- Turns the lead screw of a bench vise; 3,000 needed a year.
- It slides in a 13.5 mm cross hole through the screw's Ø27 head and must never fall out.
- Datum: the hole's axis. A cast hood lies 15.5 mm behind it, and the handle must pass it all the way round.
- 200 N at the end, with the handle pulled right out, must give at least 30 N·m on the screw.
- 250 N there must leave it straight.
- It is also the vise's overload guard: it has to fold before the screw sees 110 N·m, where the castings would be at risk.
- Bare hands, oil, filings, frequent knocks.

This rod must be strong enough for 250 N and weak enough to fold below 110 N·m, so material and diameter go together. I take 13 mm normalised rod in S235, 206 mm long.

Both ends are upset to flattened 17 mm balls after the rod is through the head. They cannot pass the 13.5 mm hole, need no loose parts, and clear the hood by 7 mm. Slid right out, the far ball is 174 mm from the screw's axis, so 200 N gives 35 N·m.

The rod is bent most where it leaves the head: 250 N x 161 mm = 40 N·m, or 186 MPa against a yield of 235. It folds when the whole section yields, at about 86 N·m there, which is 93 N·m on the screw. The guard works up to a real yield of about 275 MPa; cold-drawn or harder steel would carry more and lose it. So would many ordinary S235 bars, as the grade sets only a least yield. The order must therefore cap the yield at 270 MPa, which folds at 107 N·m on the screw, and one handle from each batch must be bent in a screw head to prove that it folds below 110.

The model, in CadQuery:

```python
"""Handle."""

import cadquery as cq

HANDLE_D, HANDLE_LONG, HANDLE_BALL, HANDLE_CAP = 13, 206, 17, 6.5
d = HANDLE_D
long = HANDLE_LONG
ball = HANDLE_BALL
cap = HANDLE_CAP

bar = (
    cq.Workplane("XY")
    .cylinder(long - 2 * cap, d / 2)
    .pushPoints([(0, 0, long / 2 - cap), (0, 0, cap - long / 2)])
    .sphere(ball / 2)
    .intersect(cq.Workplane("XY").box(2 * ball, 2 * ball, long))
    .faces("|Z")
    .edges()
    .fillet(ball / 8)
)

result = bar
```
